Your part strips the used tip from a pipette. Zero is its lower rim at rest, on the tip's axis; x runs toward the back.

- Tip: top 6.6 mm across, 2 mm below your rim.
- Cone inside: 5.4 mm at 0, 6.6 at 60.5, 9.4 at 68, a 10 mm hexagon from 69 to 76, 12.6 at 80.5, then up to 21.4 mm from 85.5 upward.
- Handle: its egg-shaped mouth is at 78. Above a 1 mm flare it spans x = -12.4 to 18 and narrows upward by 0.5°. Your part should close it.
- Rod at x = 15.2: 3 mm, lower end at 96, with a 2 mm groove from 101.2 to 103.2 whose lower wall is ramped. A clip sits on it at 104.5.

The rod pushes down with up to 45 N over 12 mm. That is well off the tip's axis, so the part must not tilt or jam. It must pull off by hand for cleaning. Steam at 121 °C, ethanol wipes; 20,000 a year.

The push arrives 15 mm off the axis, so guidance shapes this part. A skirt 18 mm high stands inside the handle and leans on its back wall. After the 12 mm stroke, 6 mm is still inside. A chamfered plate closes the mouth.

PP is tough, springs well for the latch and stands steam. The tube is 59 mm long with a 5.8 mm bore at the rim, so it bears on the tip's top and clears the cone. Two hollow steps carry it out toward the rod, with 1.5 mm walls and 1.8 mm floors that keep the moulding even.

The rod stands on a shelf 2.5 mm thick, in a post at the back. The shelf spans 3.2 mm, so 45 N bends it to about 6 MPa. The post's root is worse, at an estimated 19 MPa, and needs testing.

Above the shelf, two fingers 7.5 mm long latch into the rod's groove. Their ramped noses let the collar pull off. A side action in the mould forms the gaps.

The model, in CadQuery:

```python
"""Ejector collar."""

import cadquery as cq
from math import radians, tan

DRAFT = 0.5
LEAN = tan(radians(DRAFT))
TIP_L = 52
MOUTH_Z = 132
FRONT_X = -14
MOUTH_BACK = 19.6
GRIP_R, BACK_HALF, BACK_CROWN, BACK_CORNER, WALL = 13, 8.8, 0.8, 3.5, 1.6  # section and wall
SHAFT_R = 3.3
COLLAR_GAP = 2
COLLAR_TUBE, COLLAR_END_R, COLLAR_TOP_R = 59, 3.7, 4.5
COLLAR_STEPS = [(6, 6.8, 8.6, 4.5), (13, 8.3, 12.8, 5)]  # height, front radius, reach to the back, back radius
EJECTOR_D = 3
COLLAR_WALL, COLLAR_FLOOR, COLLAR_BORE_R, PLATE_T, SKIRT_X, SKIRT_H, SHELF_T = 1.5, 1.8, 2.9, 2, 7.5, 18, 2.5
LATCH_AT, LATCH_D, LATCH_L, POST_X, POST_W, FINGER_T, FINGER_L = 5.2, 2, 2, 14.6, 5.6, 1.3, 7.5
CENTRE_X = FRONT_X + GRIP_R
COLLAR_H = TIP_L + COLLAR_GAP - MOUTH_Z
LATCH_RAMP = (EJECTOR_D - LATCH_D) / 2
FINGER_Y = EJECTOR_D / 2 + 0.1


def loft(*sections):
    """A solid with straight walls through the sections."""
    return cq.Workplane(obj=cq.Solid.makeLoft(list(sections), True))


def grip_section(back, h, inset=0):
    """The handle's egg: a round front, long flanks and a crowned back."""
    r, x, y = GRIP_R - inset, back - BACK_CROWN - 0.9 * inset, BACK_HALF - 0.7 * inset
    front = cq.Edge.makeThreePointArc(
        cq.Vector(CENTRE_X, r, h), cq.Vector(CENTRE_X - r, 0, h), cq.Vector(CENTRE_X, -r, h)
    )
    left, right = (
        cq.Edge.makeTangentArc(cq.Vector(CENTRE_X, side * r, h), cq.Vector(1, 0, 0), cq.Vector(x, side * y, h))
        for side in (1, -1)
    )
    crown = cq.Edge.makeThreePointArc(cq.Vector(x, -y, h), cq.Vector(back - inset, 0, h), cq.Vector(x, y, h))
    face = cq.Face.makeFromWires(cq.Wire.assembleEdges([front, right, crown, left]))
    corners = [vertex for vertex in face.Vertices() if vertex.X > 0]
    return face.fillet2D(BACK_CORNER - inset, corners).outerWire()


def room_section(h, inset=0):
    """The handle's inside at the height h."""
    return grip_section(MOUTH_BACK, h, WALL + h * LEAN + inset)


def step_plan(z, front_r, back, back_r, inset=0):
    """A step of the collar: round at the front, drawn out toward the ejector."""
    sine = (front_r - back_r) / (back - back_r)
    normal = cq.Vector(sine, (1 - sine**2) ** 0.5)
    a, b = normal * (front_r - inset), cq.Vector(back - back_r, 0) + normal * (back_r - inset)
    return (
        cq.Workplane("XY", origin=(0, 0, z))
        .moveTo(a.x, a.y)
        .threePointArc((inset - front_r, 0), (a.x, -a.y))
        .lineTo(b.x, -b.y)
        .threePointArc((back - inset, 0), (b.x, b.y))
        .close()
        .val()
    )


def collar_head():
    """The plate closes the handle's mouth. The skirt stays in the handle over the whole stroke, and leans on its back while the rod,
    on the post's shelf, pushes off centre. Two fingers hold the rod by ramps, so that the collar pulls off by hand"""
    hook_y = LATCH_D / 2 + 0.05
    barb = [(FINGER_Y, LATCH_AT - 0.1), (hook_y, LATCH_AT + LATCH_RAMP - 0.05), (hook_y, LATCH_AT + LATCH_RAMP + 0.25), (FINGER_Y, LATCH_AT + LATCH_L)]
    jaw = [(FINGER_Y, 0), *barb, (FINGER_Y, FINGER_L)]

    skirt = loft(*[room_section(h, 0.2) for h in (0, SKIRT_H)])
    room = loft(*[room_section(h, 0.2 + COLLAR_WALL - 2 * (h - SKIRT_H / 2) * LEAN) for h in (0, SKIRT_H)])
    back_part = (
        cq.Workplane("XZ")
        .polyline([(SKIRT_X, 0), (MOUTH_BACK, 0), (MOUTH_BACK, SKIRT_H), (SKIRT_X + 0.1 * SKIRT_H, SKIRT_H)])
        .close()
        .extrude(GRIP_R, both=True)
    )
    lid = loft(room_section(0, 0.3), room_section(PLATE_T / 2, 0.3), room_section(PLATE_T, 1.2))
    post = (
        cq.Workplane("XY", origin=(POST_X, 0, 0))
        .rect(POST_W, 2 * (FINGER_Y + FINGER_T + SKIRT_H * LEAN))
        .extrude(SKIRT_H + FINGER_L, taper=DRAFT)
    )
    grip = (
        cq.Workplane("YZ", origin=(POST_X, 0, SKIRT_H))
        .polyline([*jaw, *[(-y, z) for y, z in jaw[::-1]]])
        .close()
        .extrude(POST_W, both=True)
    )
    slot = cq.Workplane("XY", origin=(POST_X, 0, PLATE_T)).box(
        2 * POST_W, 2 * FINGER_Y, SKIRT_H - SHELF_T - PLATE_T, centered=(True, True, False)
    )
    return skirt.cut(room).intersect(back_part).union(lid).union(post).cut(grip).cut(slot)


plate, bore_r, bore_top = PLATE_T - COLLAR_H, SHAFT_R + 0.15, COLLAR_TUBE + COLLAR_FLOOR
bottoms = [COLLAR_TUBE, COLLAR_TUBE + COLLAR_STEPS[0][0]]

part = cq.Workplane(obj=cq.Solid.makeCone(COLLAR_END_R, COLLAR_TOP_R, COLLAR_TUBE))
part = part.faces("<Z").edges().fillet(0.3)
for bottom, (high, *plan) in zip(bottoms, COLLAR_STEPS):
    part = part.union(loft(step_plan(bottom, *plan, high * tan(radians(1))), step_plan(bottom + high, *plan)))
    underside = cq.selectors.BoxSelector((-20, -20, bottom - 0.1), (20, 20, bottom + 0.1))
    part = part.faces(underside).edges().fillet(0.5)

part = part.union(collar_head().translate((0, 0, -COLLAR_H)))

for bottom, (_, *plan) in zip(bottoms, COLLAR_STEPS):
    floor = bottom + COLLAR_FLOOR
    part = part.cut(
        loft(step_plan(floor, *plan, COLLAR_WALL + (plate - floor) * LEAN), step_plan(plate, *plan, COLLAR_WALL))
    )

bore = (
    cq.Workplane("XZ")
    .polyline([(0, 0), (COLLAR_BORE_R, 0), (bore_r, bore_top - 0.6), (bore_r + 0.6, bore_top), (0, bore_top)])
    .close()
    .revolve(360, (0, 0, 0), (0, 1, 0))
)

result = part.cut(bore)
```
